We need the first gear of a small toy gearbox, the one on the motor shaft. 100,000 a year.

The shaft is 2 mm in diameter and ends 8 mm from the motor's face. A boss around it stands 1.6 mm high. The mating gear is acetal with 28 teeth, module 0.4, 20° pressure angle and a profile shift of −0.3. It sits 8 mm from the shaft and lies between 2.0 and 4.6 mm from the motor's face, with 0.1 mm of end play each way. The stage must reduce by 2.33.

The motor turns at 13,000 rpm and stalls at 3.7 mN·m. A dog can also grab a wheel and drive the train backward, so the gear must not slip on the shaft. The gearbox is greased once and never opened.

28 / 2.33 gives 12 teeth. At 20° that few would be undercut, and the shift needed to avoid it is 1 − 12/17.1 = 0.30. That is exactly what the mating gear gives up, so the 8 mm centre distance stays.

At stall the teeth carry 3.7 / 2.4 = 1.5 N, which is nothing for metal. The grip on the shaft decides the material. A bore of 1.98 mm on a 2 mm shaft is a press fit, and plastic would creep and let go in time. Free-cutting brass holds it with 1 mm of metal under the tooth roots, and it runs well against acetal.

The blank is turned from rod, its bore is sized by a broach, and the teeth are hobbed on that bore so that they run true. It is 3.4 mm wide and starts 1.7 mm from the motor's face. That clears the boss and covers the mating gear over all its end play. A 0.3 mm chamfer leads the shaft in.

The part in build123d (millimetres):

```python
"""Pinion. Z = 0 is its end toward the motor, 1.7 mm from the motor's face; Z runs away from the motor."""

import math
from build123d import *

BASE = (Align.CENTER, Align.CENTER, Align.MIN)
FINE = (0.4, 12, 28, 0.3)
PRESSURE_ANGLE = 20
BACKLASH = 0.06
PINION_W = 3.4
PINION_BORE = 1.98
PINION_LEAD = 0.3


def gear_outline(module, teeth, shift):
    """Involute teeth, the first on +X."""
    pitch, press = module * teeth / 2, math.radians(PRESSURE_ANGLE)
    base, root, tip = pitch * math.cos(press), pitch - module * (1.25 - shift), pitch + module * (1 + shift)
    half = (module * (math.pi / 2 + 2 * shift * math.tan(press)) - BACKLASH / 2) / (2 * pitch) + math.tan(press) - press
    start = max(base, root)
    radii = [start + (tip - start) * k for k in (0, 0.15, 0.4, 0.7, 1)]
    flank = [(r, half - math.tan(math.acos(base / r)) + math.acos(base / r)) for r in radii]

    def at(radius, angle):
        return radius * math.cos(angle), radius * math.sin(angle)

    with BuildSketch(mode=Mode.PRIVATE) as outline:
        with BuildLine():
            for k in range(teeth):
                mid, step = 2 * math.pi * k / teeth, 2 * math.pi / teeth
                rising, falling = [at(r, mid - a) for r, a in flank], [at(r, mid + a) for r, a in flank]
                Spline(*rising)
                ThreePointArc(rising[-1], at(tip, mid), falling[-1])
                Spline(*falling)
                ThreePointArc(falling[0], at(root - 0.01, mid + step / 2), at(start, mid + step - flank[0][1]))
        make_face()
    return outline.sketch


def pinion_outline(stage):
    return gear_outline(stage[0], stage[1], stage[3])


with BuildPart() as pinion:
    extrude(pinion_outline(FINE), PINION_W)
    Cylinder(PINION_BORE / 2, PINION_W, align=BASE, mode=Mode.SUBTRACT)
    Cone(PINION_BORE / 2 + PINION_LEAD, PINION_BORE / 2, PINION_LEAD, align=BASE, mode=Mode.SUBTRACT)

result = pinion.part
```
